In a buggy's steering, this lever passes the servo's push to an upright post, 7.95 mm thick, and must let go in a crash. It is free to turn on the post. Heights count from the lever's underside. Above it a steel hub, 22 mm across and fixed to the post, has a V groove across its underside with flanks at 35 degrees; the groove would be 10 mm wide at a height of 6 mm. A spring pushes the lever up into it: 18.5 mm outside, 2.8 mm wire, 27.5 mm long when free, 52 N/mm, standing on a seat 17 mm below. The servo's link pivots on an M4 shoulder screw 24 mm from the post, above the lever. Slip should start between 2 and 4 N m, since the servo stalls at 7.4. We need 600 a year.

The lever is a 22 mm disc, like the hub, with an arm to the link. Across its top, square to the arm, runs a ridge with 35 degree flanks that sits in the hub's groove. The tip is rounded to 3 mm, so the flanks carry and not the edge.

The spring's pocket sets the slip torque. At 4.5 mm deep it leaves the spring 21.5 mm long, so it presses with 6 x 52 = 312 N. At the ridge's ends, 11 mm out, that gives 312 x tan 35° x 11 = 2.4 N m, and friction adds up to about 1 N m. The real value is to be tested.

I mill it from 6061-T6 bar, pocket first, and ream the 8 mm bore. The ridge rubs on steel whenever it slips, so the piece is anodised. The arm is 6 mm thick, which gives the M4 screw its full thread.

The model, in build123d:

```python
"""Servo lever."""

import math
from build123d import *

O, X, Y, Z = Vector(0, 0, 0), Vector(1, 0, 0), Vector(0, 1, 0), Vector(0, 0, 1)
CUT, COMMON = Mode.SUBTRACT, Mode.INTERSECT


def polar(r, degrees, centre=(0, 0)):
    return centre[0] + r * math.cos(math.radians(degrees)), centre[1] + r * math.sin(math.radians(degrees))


def heading(a, b):
    return math.degrees(math.atan2(b[1] - a[1], b[0] - a[0]))


def rounded_path(points, radii, closed):
    """The straights and arcs through these corners."""
    edges, spans = [], []
    for k, (p, r) in enumerate(zip(points, radii)):
        if not r or not closed and k in (0, len(points) - 1):
            spans.append((p, None, p))
            continue
        a, b = (points[k - 1] - p).normalized(), (points[(k + 1) % len(points)] - p).normalized()
        half = math.radians(a.get_angle(b)) / 2
        spans.append((p + a * (r / math.tan(half)), p + (a + b).normalized() * (r / math.sin(half) - r), p + b * (r / math.tan(half))))
    for k, (start, middle, end) in enumerate(spans):
        if middle is not None:
            edges.append(Edge.make_three_point_arc(start, middle, end))
        following = spans[(k + 1) % len(spans)][0]
        if (closed or k < len(spans) - 1) and (following - end).length > 1e-6:
            edges.append(Edge.make_line(end, following))
    return Wire(edges)


def outline(corners, radius=0):
    """A sketch through corners (a, b) or (a, b, radius)."""
    return Face(rounded_path([Vector(*c[:2]) for c in corners], [c[2] if len(c) > 2 else radius for c in corners], True))


def disc(a, b, d):
    return Face(Wire.make_circle(d / 2, Plane((a, b, 0))))


def lobes(*circles):
    """A sketch drawn taut round circles (a, b, radius), anticlockwise; a negative radius is a hollow."""
    normals = [heading(p, q) - math.degrees(math.acos((p[2] - q[2]) / math.dist(p[:2], q[:2]))) for p, q in zip(circles, circles[1:] + circles[:1])]
    edges = []
    for k, (a, b, r) in enumerate(circles):
        before, after, following = normals[k - 1], normals[k], circles[(k + 1) % len(circles)]
        if r:
            sweep_angle = (after - before) % 360 - (360 if r < 0 else 0)
            edges.append(Edge.make_three_point_arc(*(polar(r, before + sweep_angle * f, (a, b)) for f in (0, 0.5, 1))))
        edges.append(Edge.make_line(polar(r, after, (a, b)), polar(following[2], after, following[:2])))
    return Face(Wire(edges))


def both(half, index=0):
    """Corners of one half, followed by their mirror image in that coordinate."""
    return [*half, *(tuple(-v if k == index else v for k, v in enumerate(c)) for c in reversed(half) if c[index])]


def square_to(axis, level):
    """The sketch plane square to an axis: (y, z) across x, (x, z) across y, (x, y) across z."""
    return {"x": Plane.YZ.offset(level), "y": Plane.XZ.offset(-level), "z": Plane.XY.offset(level)}[axis]


def slab(axis, sketch, start, end, mode=Mode.ADD):
    """Extrudes one sketch, or several, along an axis."""
    faces = [square_to(axis, start).location * f for s in (sketch if isinstance(sketch, list) else [sketch]) for f in s.faces()]
    return extrude(faces, amount=abs(end - start), dir={"x": X, "y": Y, "z": Z}[axis] * math.copysign(1, end - start), mode=mode)


def seat(point, z=Z, x=None):
    """A place whose z axis points this way."""
    z = Vector(z).normalized()
    x = Vector(x) if x is not None else X if abs(z.X) < 0.9 else Y
    return Plane(Vector(point), x - z * x.dot(z), z).location


def drilled(points, way, d, depth):
    """Holes from these points, running that way."""
    extrude([seat(p, way) * disc(0, 0, d) for p in points], amount=depth, dir=way, mode=CUT)


SERVO_LEVER_Z = 137
HORN_T = 6
HORN_R = 24
SAVER_D = 22
SAVER_ANGLE = 35
SAVER_HALF = 5
SAVER_RISE = SAVER_HALF * math.tan(math.radians(SAVER_ANGLE))
SAVER_SEAT_Z = 120
SAVER_POCKET = 4.5
SAVER_SPRING = (SERVO_LEVER_Z + SAVER_POCKET - SAVER_SEAT_Z, 27.5, 3, 2.8, 18.5)  # fitted and free length, active coils, wire, outside

r, ridge = SAVER_D / 2, both([(SAVER_HALF + 2, 0), (SAVER_HALF + 2, HORN_T), (SAVER_HALF, HORN_T, 3.2), (0, HORN_T + SAVER_RISE, 3)])
with BuildPart() as lever:
    slab("y", outline(ridge), -r, r)
    slab("z", disc(0, 0, SAVER_D), 0, HORN_T + SAVER_RISE, COMMON)
    slab("z", lobes((0, 0, r), (r + 3, -r + 1, -5), (HORN_R, 0, 4.5), (r + 3, r - 1, -5)), 0, HORN_T)
    slab("z", disc(0, 0, SAVER_SPRING[4] + 0.5) - disc(0, 0, 12.2), 0, SAVER_POCKET, CUT)
    drilled([O], Z, 8, HORN_T + SAVER_RISE)
    drilled([(HORN_R, 0, 0)], Z, 4, HORN_T)

result = lever.part
```
